Design the fixed housing of a small air cylinder that drives a square slide. Datum in mm: rear face x=0, cylinder axis y=z=0. A 12.7-bore piston runs behind a 12.68 gland that ends at x=37, held by an M3 set screw from below at x=34.6. The 8 mm square slide passes ahead, its tail's corners rounded to 9.5. An M14 × 0.5 cap with a 13 neck and 1 mm O-ring closes the rear. A guide cap seats at y=4, x=38.2 to 60, where the slide also bears with 41 N: M4 screws at x=44.5, M3 at x=53.5, z=±7.5; 2.5 dowels at x=49, z=-7.5 and 9. The bracket at y=9.5 has M3 at x=12 and 32, 3 mm dowels at x=22, z=±8.75. A front plate takes M3 at y=6.75, z=±8.75, entering 3.5 to 4.5; at 5 they would meet the M3 guide screws. Two M5 fittings (3.5 thread), feeding the bore at x=6 and 29, and a 4 mm switch go opposite the bracket. 8 bar; 800 yearly.

The slide needs a flat to run on and the piston a round bore, so the body is L-shaped: a 38 mm cylinder block with a 5.5 mm shelf running on to x = 60. The shelf blocks the front, so the cylinder is bored from the rear, down to a shoulder for the gland and a 9.9 mm opening for the tail.

It is milled from 6061-T6 and hard anodised, which gives seal and slide a hard surface. The barrel is bored to 12.73 mm, and coating and polishing bring it to 12.7.

The 3.1 mm wall beside the bore cannot hold an M5 thread. The ports therefore sit 8 mm above the axis, where a 6.2 mm drilling leaves 0.4 mm of wall. Slanted 1 mm holes carry the air on. A 30° lead eases the piston seal into the barrel from the wider cap thread. One guide dowel gets a hole and the other a slot, so small errors in pitch do not jam the cap.

The model, in build123d:

```python
"""Cylinder body."""

import math
from build123d import *

M3, M4, M5 = (3, 0.5), (4, 0.7), (5, 0.8)
CAP_THREAD = (14, 0.5)
WIDTH, HEIGHT = 19, 24
CYLINDER_L, GUIDE_L = 38, 22
LENGTH = CYLINDER_L + GUIDE_L
EDGE = 0.4  # chamfer on outside edges
LEAD = 0.3  # lead-in at fits and threads
CHANNEL = 8
SHELF_Y = CHANNEL / 2
SHELF_T = WIDTH / 2 - SHELF_Y
RUN_OUT = 0.6  # drilled beyond a blind reamed hole
GUIDE_X = CYLINDER_L + GUIDE_L / 2
SCREW_PITCH_X, SCREW_PITCH_Z = 9, 15
SCREW_XS = [GUIDE_X + side * SCREW_PITCH_X / 2 for side in (-1, 1)]
SCREW_ZS = [side * SCREW_PITCH_Z / 2 for side in (-1, 1)]
DOWEL_D = 2.5
DOWEL_ZS = [-7.5, 9]  # uneven, so that the cap fits one way only
DOWEL_SLIP = 0.03
DOWEL_SLOT_L, DOWEL_SLOT_MOUTH = 3, 3.4
GREASE_D, GREASE_DEPTH = 6, 0.4
FRONT_PITCH_Y, CORNER_PITCH_Z = 13.5, 17.5
CORNER_ZS = [side * CORNER_PITCH_Z / 2 for side in (-1, 1)]
FRONT_THREAD_L, FRONT_DRILL_L = 5.75, LENGTH - SCREW_XS[1]
MOUNT_X, MOUNT_PITCH_X = 22, 20
MOUNT_XS = [MOUNT_X + side * MOUNT_PITCH_X / 2 for side in (-1, 1)]
MOUNT_THREAD_L, MOUNT_DRILL_L = 5.5, 6.5
MOUNT_PIN_D, MOUNT_PIN_L = 3, 4  # for ISO 8734 dowels
PORT_PITCH = 23.5
PORT_Z = 8
PORT_XS = [CYLINDER_L / 2 + side * PORT_PITCH / 2 for side in (-1, 1)]
PORT_THREAD_L, PORT_DRILL_L = 5, 6.2  # a bottoming tap with 1.5 pitches of lead leaves 3.8 of full thread
FEED_D, FEED_L = 1, 4.5
FEED_BACK, FEED_DOWN = 1.1, 1  # from the port's axis, on its floor
FEED_SLANT, FEED_RAKE = 22, 12  # degrees down and back
DRILL_POINT = 140
SLOT_MOUTH, SLOT_Z = 3, -6.75
SLOT_D, SLOT_Y = 4.1, -7.4
BORE, STROKE = 12.7, 12.7
BARREL_D = BORE + 0.03  # as bored; anodising takes 0.025 and polishing gives 0.01 back, which ends in 12.7 H8
SEAL_GROOVE = 1.6
CORD_GROOVE = 1.5
CORD_DEPTH = 0.8
LAND = 0.8  # beside each groove
CAP_NECK_D = 13
WELL_X = 0.8
CAP_SEAT_D = CAP_NECK_D + 2 * CORD_DEPTH
CAP_CORE_D = CAP_THREAD[0] - CAP_THREAD[1]
CAP_TAP_L, CAP_CORE_L = 4.85, 5.6
SEAL_LEAD = 30  # degrees, where a seal enters the bore
ADJUSTER_HEAD_H = 1.9
PAD_H = 1.5
PAD_SUNK = 0.8
PAD_X = WELL_X + ADJUSTER_HEAD_H - PAD_SUNK
STOP_X = PAD_X + PAD_H
MAGNET_H = 2
HUB_L = MAGNET_H + 0.3
GROOVE_Z = HUB_L + LAND
PISTON_L = GROOVE_Z + SEAL_GROOVE + LAND
BUMPER_H = 1
PISTON_X = STOP_X + STROKE
GLAND_X = PISTON_X + PISTON_L + BUMPER_H
GLAND_NECK_L = 7.3
GLAND_RING_Z = GLAND_NECK_L + LAND
KEEPER_GROOVE = 3.2
KEEPER_Z = GLAND_RING_Z + CORD_GROOVE + LAND
GLAND_L = KEEPER_Z + KEEPER_GROOVE + LAND
KEEPER_X = GLAND_X + KEEPER_Z + KEEPER_GROOVE / 2
BORE_L = GLAND_X + GLAND_L
RECESS_D = 9.9
RECESS_L = CYLINDER_L + LEAD
UP = (Align.CENTER, Align.CENTER, Align.MIN)
DOWN = (Align.CENTER, Align.CENTER, Align.MAX)


def core(thread):
    """The tap drill of a thread."""
    return round(thread[0] - thread[1], 2)


def pilot(d):
    """The drill that goes ahead of a reamer."""
    return round(0.95 * d - 0.01, 1)


def point_length(d):
    """The length of a drill's point."""
    return d / 2 / math.tan(math.radians(DRILL_POINT / 2))


def side_plane(y, out):
    """A plane across Y that looks toward out * Y."""
    return Plane((0, y, 0), x_dir=(1, 0, 0), z_dir=(0, out, 0))


def side_points(xs, zs, out):
    """A grid of places on such a plane."""
    return [(x, -out * z) for x in xs for z in zs]


def turned(outline):
    """A solid of revolution about Z, from (radius, z) corners."""
    with BuildPart() as solid:
        with BuildSketch(Plane.XZ) as half:
            Polygon(*outline, align=None)
        revolve(half.sketch, axis=Axis.Z)
    return solid.part


def hole_tool(d, depth, drill_d=None, drill_depth=None, point=True):
    """A hole down from z = 0: d to its depth with a lead-in, then the drill's run-out and point."""
    r, drill_r = d / 2, (drill_d or d) / 2
    bottom = drill_depth or depth
    outline = [(0, 0), (r + LEAD, 0), (r, -LEAD), (r, -depth)]
    if drill_d:
        outline += [(drill_r, -depth), (drill_r, -bottom)]
    return turned([*outline, (0, -bottom - point * point_length(2 * drill_r))])


def feed_hole(port_x):
    """Where a feed hole starts on its port's floor, and its direction."""
    depth = PORT_DRILL_L + point_length(core(M5) - 2 * math.hypot(FEED_BACK, FEED_DOWN))
    way = Vector(-math.tan(math.radians(FEED_RAKE)), 1, -math.tan(math.radians(FEED_SLANT)))
    return Vector(port_x - FEED_BACK, -WIDTH / 2 + depth, PORT_Z - FEED_DOWN), way.normalized()


lead_l = (CAP_CORE_D - BARREL_D) / 2 / math.tan(math.radians(SEAL_LEAD))
bore = turned([(0, 0), (CAP_SEAT_D / 2 + LEAD * math.tan(math.radians(SEAL_LEAD)), 0), (CAP_SEAT_D / 2, LEAD), (CAP_SEAT_D / 2, CORD_GROOVE),
               (CAP_THREAD[0] / 2, CORD_GROOVE), (CAP_THREAD[0] / 2, CAP_TAP_L), (CAP_CORE_D / 2, CAP_TAP_L), (CAP_CORE_D / 2, CAP_CORE_L),
               (BARREL_D / 2, CAP_CORE_L + lead_l), (BARREL_D / 2, BORE_L), (RECESS_D / 2, BORE_L), (RECESS_D / 2, RECESS_L), (0, RECESS_L)])
port = hole_tool(M5[0], PORT_THREAD_L, core(M5), PORT_DRILL_L)
keeper_thread = hole_tool(M3[0], HEIGHT / 2, point=False)
guide_threads = [hole_tool(size[0], SHELF_T - 1, point=False) for size in (M4, M3)]
dowel_hole = hole_tool(DOWEL_D + DOWEL_SLIP, SHELF_T - 1, point=False)
front_thread = hole_tool(M3[0], FRONT_THREAD_L, core(M3), FRONT_DRILL_L, point=False)
mount_thread = hole_tool(M3[0], MOUNT_THREAD_L, core(M3), MOUNT_DRILL_L)
mount_pin = hole_tool(MOUNT_PIN_D, MOUNT_PIN_L, pilot(MOUNT_PIN_D), MOUNT_PIN_L + RUN_OUT)
with BuildPart() as body:
    # The shelf runs the whole length; the cylinder part stands on it
    with BuildSketch(side_plane(SHELF_Y, 1)) as shelf:
        Rectangle(LENGTH, HEIGHT, align=(Align.MIN, Align.CENTER))
        chamfer(shelf.vertices(), EDGE)
    extrude(amount=SHELF_T)
    with BuildSketch(side_plane(SHELF_Y, -1)) as block:
        Rectangle(CYLINDER_L, HEIGHT, align=(Align.MIN, Align.CENTER))
        chamfer(block.vertices(), EDGE)
    extrude(amount=WIDTH / 2 + SHELF_Y)
    sides = body.faces().filter_by(Axis.Y).sort_by(Axis.Y)
    chamfer(sides[0].edges() + sides[-1].edges(), EDGE)
    with BuildSketch(Plane.XY):
        with Locations((LENGTH, SHELF_Y)):
            Rectangle(LEAD * math.sqrt(2), LEAD * math.sqrt(2), rotation=45)
    extrude(amount=HEIGHT / 2, both=True, mode=Mode.SUBTRACT)
    # Bore, from the rear: cap seat and thread, barrel, opening for the slide's tail; the thread of the gland's set screw
    with Locations(Plane.YZ):
        add(bore, mode=Mode.SUBTRACT)
    with Locations(Plane((KEEPER_X, 0, -HEIGHT / 2), z_dir=(0, 0, -1))):
        add(keeper_thread, mode=Mode.SUBTRACT)
    # Sensor slot
    with BuildSketch(Plane.YZ):
        with Locations((SLOT_Y, SLOT_Z)):
            Circle(SLOT_D / 2)
            Rectangle(SLOT_D, SLOT_MOUTH, align=(Align.MAX, Align.CENTER))
    extrude(amount=CYLINDER_L, mode=Mode.SUBTRACT)
    # Air ports and feed holes
    with Locations(side_plane(-WIDTH / 2, -1)), Locations(*side_points(PORT_XS, [PORT_Z], -1)):
        add(port, mode=Mode.SUBTRACT)
    for x in PORT_XS:
        start, way = feed_hole(x)
        with Locations(Plane(start - way, z_dir=way)):
            Cylinder(FEED_D / 2, FEED_L + 1, align=UP, mode=Mode.SUBTRACT)
    # Threads, dowel hole and dowel slot for the guide cap
    with BuildSketch(side_plane(SHELF_Y, 1)):
        with Locations(*side_points([GUIDE_X], DOWEL_ZS[1:], 1)):
            SlotOverall(DOWEL_SLOT_L, DOWEL_D + DOWEL_SLIP, rotation=90)
    extrude(amount=SHELF_T, mode=Mode.SUBTRACT)
    for y, out in ((SHELF_Y, -1), (WIDTH / 2, 1)):
        with Locations(side_plane(y, out)):
            for x, guide_thread in zip(SCREW_XS, guide_threads):
                with Locations(*side_points([x], SCREW_ZS, out)):
                    add(guide_thread, mode=Mode.SUBTRACT)
            with Locations(*side_points([GUIDE_X], DOWEL_ZS[:1], out)):
                add(dowel_hole, mode=Mode.SUBTRACT)
            with Locations(*side_points([GUIDE_X], DOWEL_ZS[1:], out)):
                Cone(0, DOWEL_SLOT_MOUTH / 2, DOWEL_SLOT_MOUTH / 2, align=DOWN, mode=Mode.SUBTRACT)
    # Grease pocket
    with Locations(side_plane(SHELF_Y, -1)), Locations((GUIDE_X, 0)):
        Cylinder(GREASE_D / 2, GREASE_DEPTH, align=DOWN, mode=Mode.SUBTRACT)
    # Front and mounting holes
    with Locations(Plane.YZ.offset(LENGTH)), Locations(*[(FRONT_PITCH_Y / 2, z) for z in CORNER_ZS]):
        add(front_thread, mode=Mode.SUBTRACT)
    with Locations(side_plane(WIDTH / 2, 1)):
        with Locations(*side_points(MOUNT_XS, CORNER_ZS, 1)):
            add(mount_thread, mode=Mode.SUBTRACT)
        with Locations(*side_points([MOUNT_X], CORNER_ZS, 1)):
            add(mount_pin, mode=Mode.SUBTRACT)

result = body.part
```
